The case of a cam indexer, 600 a year; it holds oil. Datum: dial axis at the base, x along the drive shaft, y back, z up. Foot: four M8 at (±71, ±56). Floor: tube spigot 40, flange 78 at z 14, eight M6 on 56 from below. Top: retainer spigot 120, O-ring at z 112.5, flange 150 at z 115, six M5 on 130 at 0, 50, 130, 180, 225, 315°; bracket screws, eight M5 at (±74, ±32) and (±32, ±74), z 120. Sides, axis y −80, z 59: holder spigots 56, flanges 76 at x ±51.5, four M5 on 66 at 45°. Back, y 80, about z 60: cover spigot 52, four M5 on 63 at 45°; M6 nipple at z 106.5; two G1/4 plugs. Inside: cam 90x60 at y −80, z 60, entering from above; roller wheel 102 across. Loads: 3,200 N sideways at z 140, 3,400 N belt pull at x 106.

The case needs a hollow with a side bay and accurate seats on five sides, so it is sand cast in grey iron and machined. It parts on the plane x = 0 with 1° of draft, and one core forms the round room and the cam bay. The bay's front, roof and floor are 8 to 10 mm thick, except where the retainer's seat is cut into the roof and leaves 5 mm, and clear the cam by at least 5 mm, in case the core shifts.

The 120 mm top opening passes the cam, whose diagonal is 108 mm. A bead under the roof carries the retainer's bore 3 mm further down over the bay, well past its O-ring. Two bracket holes lie over the bay; bosses beneath them, 3 mm clear of the cam, leave a 3 mm floor, so no oil comes up the threads.

Holder seats are sunk into the sides. The body's corners are cut back above the foot, so a key reaches the bolts from above. The drain port enters just above the 12 mm floor.

The part in build123d (millimetres):

```python
"""Housing."""

from math import cos, radians, sin, tan
from build123d import *

CENTRES, AXIS_Z = 80, 60
G14, G12 = 13.16, 20.96  # ISO 228 G1/4 and G1/2
TAP_DRILL = {4: 3.3, 5: 4.2, 6: 5, 8: 6.8, G14: 11.8, G12: 19}
CLEARANCE = {4: 4.5, 5: 5.5, 6: 6.6, 8: 9}
COUNTERBORE = {4: 7.4, 5: 9.5, 6: 11, 8: 14}
RUN_OUT = 2  # drilled depth beyond a thread
LEAD_IN = 0.8
HALF, HEIGHT, FOOT_H = 80, 120, 15
PAD, PAD_ROOT, PAD_BEVEL, GUSSET = 40, 72, 2.5, (7, 3.5)
BLOCK_FRONT = -84
FOOT_CORNER = (13, 9.5)
BOX_HALF, BOX_H, BOX_FRONT, BOX_R = 62, 116, -139, 6
TOP_HOLE, TOP_THREAD, TOP_DRILLED = (74, 32), 7.5, 9  # flat-bottomed
FOOT_HOLE, SPOT_Z = (71, 56), 13
SLOPE = tan(radians(1))  # draft from the parting at x = 0
STOCK = 2.5  # cast on, and machined off
ROOM_D, FLOOR_Z, CORE_R = 115, 12, 4
BAY_HALF, BAY_FRONT, BAY_BACK, BAY_H = 37, -131, -38, 100  # 5 clear of the cam, for a core that shifts
BOSS_D, BOSS_ROOT_D, BOSS_H, BOSS_Z = 12, 24, 3, 108  # under the two bracket holes over the cam, to keep them blind
SEAT_D, SEAT_Z = 80, 14
OPENING_D, OPENING_Z, LEDGE_D, LEDGE_Z, BEAD_D, BEAD_Z = 120, 96, 150.5, 115, 130, 107
RECESS_D, RECESS_X = 77, 51.5
PORT_X, BREATHER_Z, DRAIN_Z, PORT_THREAD, PORT_DEPTH = 29, 101, 18.5, 13, 37
GREASE_Z, GREASE_DEPTH = 106.5, 21
ECCENTRIC = 1
HOLDER_D = 56
HOLDER_PCD = 66
RING_PCD = 130
RING_ANGLES = (-45, 0, 50)  # of its screws on each side: none over the cam, and it fits one way only
TUBE_SPIGOT_D = 40
TUBE_PCD = 56
TUBE_HEAD_Z = 6.5
THREAD = {4: 10, 5: 11, 6: 10}  # tapped depth for the unit's own screws
HOLDER_THREAD = 10  # in flat-bottomed holes, which stay out of the oil
COVER_SPIGOT_D = 52
COVER_PCD = 63
UP, DOWN = (Align.CENTER, Align.CENTER, Align.MIN), (Align.CENTER, Align.CENTER, Align.MAX)


def circle_of(d, count, start=0):
    """Evenly spaced (x, y) on a pitch circle."""
    angles = [radians(start + 360 * k / count) for k in range(count)]
    return [(d / 2 * cos(a), d / 2 * sin(a)) for a in angles]


def corners(x, y):
    return [(x, y), (-x, y), (-x, -y), (x, -y)]


TOP_HOLES = corners(*TOP_HOLE) + corners(*TOP_HOLE[::-1])
FOOT_HOLES = corners(*FOOT_HOLE)
HOLDER_SCREWS, COVER_SCREWS = (circle_of(d, 4, 45) for d in (HOLDER_PCD, COVER_PCD))
RING_SCREWS = [(way * x, y) for angle in RING_ANGLES for x, y in circle_of(RING_PCD, 1, angle) for way in (1, -1)]
TUBE_SCREWS = circle_of(TUBE_PCD, 8)
BREATHER, DRAIN, NIPPLE = (PORT_X, BREATHER_Z - AXIS_Z), (PORT_X, DRAIN_Z - AXIS_Z), (0, GREASE_Z - AXIS_Z)
HOLDER_AXIS = Vector(0, -CENTRES, AXIS_Z - ECCENTRIC)
SIDES = [Plane(HOLDER_AXIS, x_dir=(0, 0, 1), z_dir=(way, 0, 0)) for way in (1, -1)]
BACK = Plane((0, HALF, AXIS_Z), x_dir=(-1, 0, 0), z_dir=(0, 1, 0))


def sink(d, depth):
    Cylinder(d / 2, depth, align=DOWN, mode=Mode.SUBTRACT)


def bored(d, depth):
    CounterSinkHole(d / 2, d / 2 + LEAD_IN, depth, 90)


def tapped(d, depth, drilled=None):
    sink(d, depth)
    sink(TAP_DRILL[d], drilled or depth + RUN_OUT)


def on(plane, points):
    return [Location(plane) * Pos(*point) for point in points]


def top(z):
    return Plane.XY.offset(z)


def under(z):
    return Plane((0, 0, z), x_dir=(1, 0, 0), z_dir=(0, 0, -1))


BODY_PLAN = [
    (0, BLOCK_FRONT), (BOX_HALF, BLOCK_FRONT), (BOX_HALF, -PAD - GUSSET[1]), (BOX_HALF + GUSSET[0], -PAD), (HALF - PAD_BEVEL, -PAD),
    (HALF, PAD_BEVEL - PAD), (HALF, PAD), (PAD_ROOT, PAD), (PAD, PAD_ROOT), (PAD, HALF), (0, HALF)]
FOOT_PLAN = [
    (0, BLOCK_FRONT), (HALF - FOOT_CORNER[0], BLOCK_FRONT), (HALF, BLOCK_FRONT + FOOT_CORNER[1]),
    (HALF, HALF - FOOT_CORNER[1]), (HALF - FOOT_CORNER[0], HALF), (0, HALF)]


def oil_room(stock=0):
    """The cored hollow: a round room for the turret and a bay that the cam slides into."""
    with BuildPart() as room:
        with Locations((0, (BAY_FRONT + BAY_BACK) / 2, AXIS_Z)):
            Box(2 * BAY_HALF, BAY_BACK - BAY_FRONT, BAY_H)
        fillet(room.edges(), CORE_R + 1)
        with Locations(top(BEAD_Z)):  # a bead under the roof backs the retainer's O-ring
            Cylinder(BEAD_D / 2, HEIGHT, align=UP, mode=Mode.SUBTRACT)
        with Locations([(x, y, BOSS_Z) for x, y in TOP_HOLES if y < BAY_BACK]):
            Cone(BOSS_D / 2, BOSS_ROOT_D / 2, BOSS_H, align=UP, mode=Mode.SUBTRACT)
        with BuildPart(top(FLOOR_Z)) as well:
            Cylinder(ROOM_D / 2, HEIGHT, align=UP)
            fillet(well.edges().sort_by(Axis.Z)[0], CORE_R)
        Cone(SEAT_D / 2 + 2 * SEAT_Z, SEAT_D / 2 - 2 * stock, SEAT_Z + stock, align=UP, mode=Mode.SUBTRACT)
    return room.part


def drafted(plan):
    """Walls that run along the pull lean about their middle; the back gets its stock."""
    plan = [Vector(point) for point in plan]
    for k in range(len(plan) - 1):
        a, b = plan[k:k + 2]
        if a.Y == b.Y == HALF:
            plan[k], plan[k + 1] = a + (a - plan[k - 1]) * STOCK / (a - plan[k - 1]).Y, b + (0, STOCK + SLOPE * a.X)
        elif a.Y == b.Y:
            lean = Vector(0, SLOPE * abs(b.X - a.X) / 2)
            plan[k], plan[k + 1] = a - lean, b + lean
    return plan


def housing_casting():
    """Body, foot and cam box as cast, with stock on top, base and back."""
    crown = STOCK + SLOPE * HALF
    with BuildPart() as casting:
        for plan, height in ((BODY_PLAN, HEIGHT + STOCK), (FOOT_PLAN, FOOT_H)):
            with BuildPart():
                with BuildSketch():
                    Polygon(*drafted(plan), align=None)
                extrude(amount=2 * HEIGHT, both=True)
                with BuildSketch(Plane.XZ):
                    Polygon((0, -crown), (HALF, -STOCK), (HALF, height), (0, height + SLOPE * HALF), align=None)
                extrude(amount=2 * HALF, both=True, mode=Mode.INTERSECT)
        with BuildPart() as cam_box:
            for x, grow in ((0, SLOPE * BOX_HALF), (BOX_HALF, -SLOPE * BOX_HALF)):
                with BuildSketch(Plane.YZ.offset(x)), Locations((BOX_FRONT / 2, AXIS_Z)):
                    Rectangle(grow - BOX_FRONT, grow + BOX_H)
            loft(ruled=True)
            fillet(cam_box.edges().filter_by_position(Axis.X, 1, HALF), BOX_R)
        mirror(about=Plane.YZ)
    return casting.part


with BuildPart() as housing:
    add(housing_casting())
    for face in (top(HEIGHT), under(0), BACK):
        split(bisect_by=face, keep=Keep.BOTTOM)
    add(oil_room(), mode=Mode.SUBTRACT)
    # Top: retainer seat and bracket holes
    with Locations(top(HEIGHT)):
        sink(LEDGE_D, HEIGHT - LEDGE_Z)
    with Locations(top(LEDGE_Z)):
        bored(OPENING_D, LEDGE_Z - OPENING_Z)
    with Locations(on(top(LEDGE_Z), RING_SCREWS)):
        tapped(5, THREAD[5])
    with Locations(on(top(HEIGHT), TOP_HOLES)):
        tapped(5, TOP_THREAD, TOP_DRILLED)
    # Base: foot bolts and centre tube
    with Locations(on(top(FOOT_H), FOOT_HOLES)):
        CounterBoreHole(CLEARANCE[8] / 2, COUNTERBORE[8] / 2, FOOT_H - SPOT_Z, FOOT_H)
    with Locations(top(SEAT_Z)):
        bored(TUBE_SPIGOT_D, SEAT_Z)
    with Locations(on(under(0), TUBE_SCREWS)):
        CounterBoreHole(CLEARANCE[6] / 2, COUNTERBORE[6] / 2, TUBE_HEAD_Z, SEAT_Z)
    # Sides: sunk seats of the holders
    for side in SIDES:
        with Locations(side.offset(HALF)):
            sink(RECESS_D, HALF - RECESS_X)
        with Locations(side.offset(RECESS_X)):
            bored(HOLDER_D, RECESS_X)
        with Locations(on(side.offset(RECESS_X), HOLDER_SCREWS)):
            tapped(5, HOLDER_THREAD)
    with Locations(BACK):
        bored(COVER_SPIGOT_D, PORT_DEPTH)
    with Locations(on(BACK, COVER_SCREWS)):
        tapped(5, THREAD[5])
    with Locations(on(BACK, [BREATHER, DRAIN])):
        tapped(G14, PORT_THREAD, PORT_DEPTH)
    with Locations(on(BACK, [NIPPLE])):
        tapped(6, THREAD[6], GREASE_DEPTH)

result = housing.part
```
